The bridge of a gantry robot needs a beam for its carriage to run along. Carriage, slide and load weigh 14 kg and hang in front of it; the bridge accelerates at 5 m/s².

Datum: mid-length, mid-height, and the front plane on which the guide rails lie.
- Two rails, 15 mm wide and 1,020 mm long, centred 20 mm above and below; M4 screws every 60 mm. They need a common edge to align on.
- End plates 1,116 mm apart. Each has four M6 screws, 11 and 44 mm behind the front plane and 30 mm above and below, and two 5 mm dowels at mid-height, 8 and 44 mm behind.
- Two shaft hangers seat 37 mm below mid-height; M5 pairs 22.5 and 33 mm behind the front, at 466.5 mm left and 542.5 mm right of the middle.
- Free room: 58 mm up, 49 mm down, 100 mm back.
- 40 beams a year.

The load hangs in front, so the beam is twisted as well as bent, and a closed box resists both. An extrusion gives that box together with its screw ports. The section is 50 mm deep and 74 mm high, in aluminium 6063-T6.

The front wall is 7 mm, for the rails' M4 threads, and the floor 6 mm, for the hangers' M5. The other walls are 3 mm. Without bosses this gives (50 × 74³ − 40 × 65³) / 12 = 7.7 × 10⁵ mm⁴, less 0.2 × 10⁵ because the hollow sits 1.5 mm above mid-height. That leaves 7.5 × 10⁵ mm⁴, and 14 kg at mid-span bends it about 0.077 mm.

Extruded faces are not true enough for guide rails. The front and underside carry 0.5 mm of stock, which is milled off for the rails and, near the ends, for the hangers. A strip 25 mm wide stays 2 mm proud between the rails; its milled edges align both.

Four cored ports take the M6 end threads, and two solid bosses at mid-height take the dowels.

The model, in CadQuery:

```python
"""Bridge beam."""

import cadquery as cq

BOTH = (1, -1)
M6_CORE = 5
DOWEL = 5
DOWEL_SEAT = 7
SLIP = 0.04
FRAME = 641  # half the width over the machine's frame
UPRIGHT = 63.5
UP_IN = FRAME - UPRIGHT
PULLEY_BOSS = 1.5
HUB_L = 14
GUIDE_15_WIDTH = 15
GUIDE_20_HEIGHT = 30
GUIDE_PITCH = 60
B6002_WIDTH = 9
BEVEL_SQ = 70
SKIM = 0.5  # stock on the extrusions, milled off for each seat and shoulder
BEAM_X = 600
CORNER_T = 17.5
CORNER_X = UP_IN - CORNER_T
SPLINE_X = CORNER_X - BEVEL_SQ / 2
PLATE_T = 12
END_OUT = BEAM_X - GUIDE_20_HEIGHT
END_IN = END_OUT - PLATE_T
BRIDGE_D, BRIDGE_H, BRIDGE_FACE, BRIDGE_FLOOR = 50, 74, 7, 6
BRIDGE_PORTS = [(y, s * 30) for y in (11, 44) for s in BOTH]
BRIDGE_PINS, HANGER_SEAT = [(8, 0), (44, 0)], 455
X_RAIL_Z = 20
X_RAIL_L = 1020
MITRE_HUB = 37
CROSS_L, CROSS_FROM = 1000, MITRE_HUB + HUB_L + PULLEY_BOSS + B6002_WIDTH - SPLINE_X
HANGER_T, HANGER_X, HANGER_SCREWS = 12, (CROSS_FROM - B6002_WIDTH, CROSS_FROM + CROSS_L), (22.5, 33)


def rail_holes(length):
    count = int((length - 14) // GUIDE_PITCH) + 1
    return [(k - (count - 1) / 2) * GUIDE_PITCH for k in range(count)]


def block(x0, x1, y0, y1, z0, z1):
    return (
        cq.Workplane("XY")
        .box(abs(x1 - x0), abs(y1 - y0), abs(z1 - z0))
        .translate(((x0 + x1) / 2, (y0 + y1) / 2, (z0 + z1) / 2))
    )


X_SHOULDER = X_RAIL_Z - GUIDE_15_WIDTH / 2


def bridge_room():
    h = BRIDGE_H / 2
    return (
        cq.Sketch()
        .polygon([
            (BRIDGE_FACE, BRIDGE_FLOOR - h),
            (BRIDGE_D - 3, BRIDGE_FLOOR - h),
            (BRIDGE_D - 3, h - 3),
            (BRIDGE_FACE, h - 3),
            (BRIDGE_FACE, BRIDGE_FLOOR - h),
        ])
        .push(BRIDGE_PORTS)
        .rect(12, 12, mode="s")
        .reset()
        .push(BRIDGE_PINS)
        .rect(10, 10, mode="s")
        .reset()
        .vertices()
        .fillet(1.5)
        .reset()
    )


X_RAIL_SEATS = [(-END_IN, END_IN, -2, 0, s * X_SHOULDER, s * BRIDGE_H) for s in BOTH]
HANGER_SEATS = [(s * HANGER_SEAT, s * END_IN, -2, BRIDGE_D, -BRIDGE_H, -BRIDGE_H / 2) for s in BOTH]

beam = block(-END_IN, END_IN, -SKIM, BRIDGE_D, -BRIDGE_H / 2 - SKIM, BRIDGE_H / 2).edges("|X").fillet(2)
# shoulder for both rails
beam = beam.union(block(-END_IN, END_IN, -2, 2, -X_SHOULDER - SKIM, X_SHOULDER + SKIM))
beam = beam.cut(cq.Workplane("YZ").placeSketch(bridge_room()).extrude(END_IN, both=True))
beam = beam.cut(cq.Workplane("YZ").pushPoints(BRIDGE_PORTS).circle(M6_CORE / 2).extrude(END_IN, both=True))

for bounds in X_RAIL_SEATS + HANGER_SEATS:
    beam = beam.cut(block(*bounds))

# rail screws, M4
beam = (
    beam.copyWorkplane(cq.Workplane("XZ"))
    .pushPoints([(x, s * X_RAIL_Z) for s in BOTH for x in rail_holes(X_RAIL_L)])
    .hole(4, BRIDGE_FACE)
)

# M6 threads and dowel seats in both ends
for s in BOTH:
    end = cq.Workplane(cq.Plane(origin=(s * END_IN, 0, 0), xDir=(0, 1, 0), normal=(s, 0, 0)))
    beam = beam.copyWorkplane(end).pushPoints(BRIDGE_PORTS).hole(6, 16)
    beam = (
        beam.copyWorkplane(end)
        .pushPoints(BRIDGE_PINS)
        .cskHole(DOWEL + SLIP / 2, DOWEL + SLIP / 2 + 1, 90, depth=DOWEL_SEAT)
    )

# hanger screws, M5, through the floor
beam = (
    beam.copyWorkplane(cq.Workplane("XY", origin=(0, 0, BRIDGE_FLOOR - BRIDGE_H / 2)))
    .pushPoints([(x + HANGER_T / 2, y) for x in HANGER_X for y in HANGER_SCREWS])
    .hole(5, BRIDGE_FLOOR)
)

result = beam
```
